Two shaft ends face each other along a robot's forearm, and the torque of the last wrist motor must pass between them: 30 N m at peak, at 3,930 rpm in use and 5,000 at most. Each end is a hexagon, 13.9 mm across flats and 30 mm long, below a round shoulder, 17 mm across on the wrist's end and 16.2 mm on the motor's; the two shoulders stand 588 mm apart. All of this runs inside another turning shaft with a 27 mm bore, in a dry space, and the wrist's end, chamfered to 12 mm at its tip, is pushed on blind at assembly. The maker needs 400 a year.

Steel tube with a hexagon broached into each end does this with the fewest operations: sawn to length, coned at both mouths, broached. I use C45 tube, 20 mm outside and 14 mm inside, which leaves 3.5 mm all round in the outer shaft.

The sockets are 14 mm across flats, so they slide, and 32 mm deep. The length is 587.5 mm, 0.5 mm less than the gap, and the motor's shoulder can go 0.4 mm into its mouth; so the tube floats by 0.9 mm between the shoulders and puts no thrust on either shaft. A 1.5 mm cone in each mouth opens it to 17 mm, and so finds the 12 mm tip of the hexagon that can't be seen when it is up to 2.5 mm off centre. Until then the tube's free end hangs a little over 2 mm low, on the play of the motor's hexagon, so this is only just enough.

Behind the cones, whose rims are 1.5 mm thick and carry next to no torque, the wall is thinnest at the hexagon's corners, 1.9 mm. Taken as a tube of 20 by 16.2 mm, it sees 34 MPa of shear at 30 N m. Speed is the harder limit: held at its ends, such a tube first whirls at (π/2) × 5,170 m/s × 0.0061 m / (0.5875 m)² = 144 Hz, or 8,600 rpm, well above the motor's 5,000.

The model, in FreeCAD:

```python
"""J6 tube."""

import math
import FreeCAD as App
import Part
from FreeCAD import Vector

J6_HEX = 14
HEX_LONG = 30
J6_TUBE = (20, J6_HEX, 252.5, 840)
TUBE_LEAD = 1.5  # cone in each mouth


def section(profile):
    points = [Vector(r, 0, z) for r, z in profile]
    return Part.Face(Part.makePolygon(points + points[:1]))


def hexagon(flats, z):
    radius = flats / 2 / math.cos(math.radians(30))
    points = [Vector(radius * math.cos(math.radians(a)), radius * math.sin(math.radians(a)), z) for a in range(0, 360, 60)]
    return Part.Face(Part.makePolygon(points + points[:1]))


def socket(across, low, high):
    return hexagon(across, low).extrude(Vector(0, 0, high - low))


def turned_piece(profile, *cuts):
    """A turned blank less its sockets."""
    piece = section(profile).revolve(Vector(0, 0, 0), Vector(0, 0, 1), 360)
    for cut in cuts:
        piece = piece.cut(cut).removeSplitter()
    return piece


def tube_profile(outside, across, long):
    bore = across / 2
    return [
        (bore, TUBE_LEAD),
        (bore + TUBE_LEAD, 0),
        (outside / 2, 0),
        (outside / 2, long),
        (bore + TUBE_LEAD, long),
        (bore, long - TUBE_LEAD),
    ]


def drive_tube(outside, across, start, end):
    """A tube with a hexagon socket at each end; it floats between the shoulders of its two stubs."""
    long = end - start
    return turned_piece(tube_profile(outside, across, long), socket(across, -1, HEX_LONG + 2), socket(across, long - HEX_LONG - 2, long + 1))


result = drive_tube(*J6_TUBE)
Part.show(result)
```
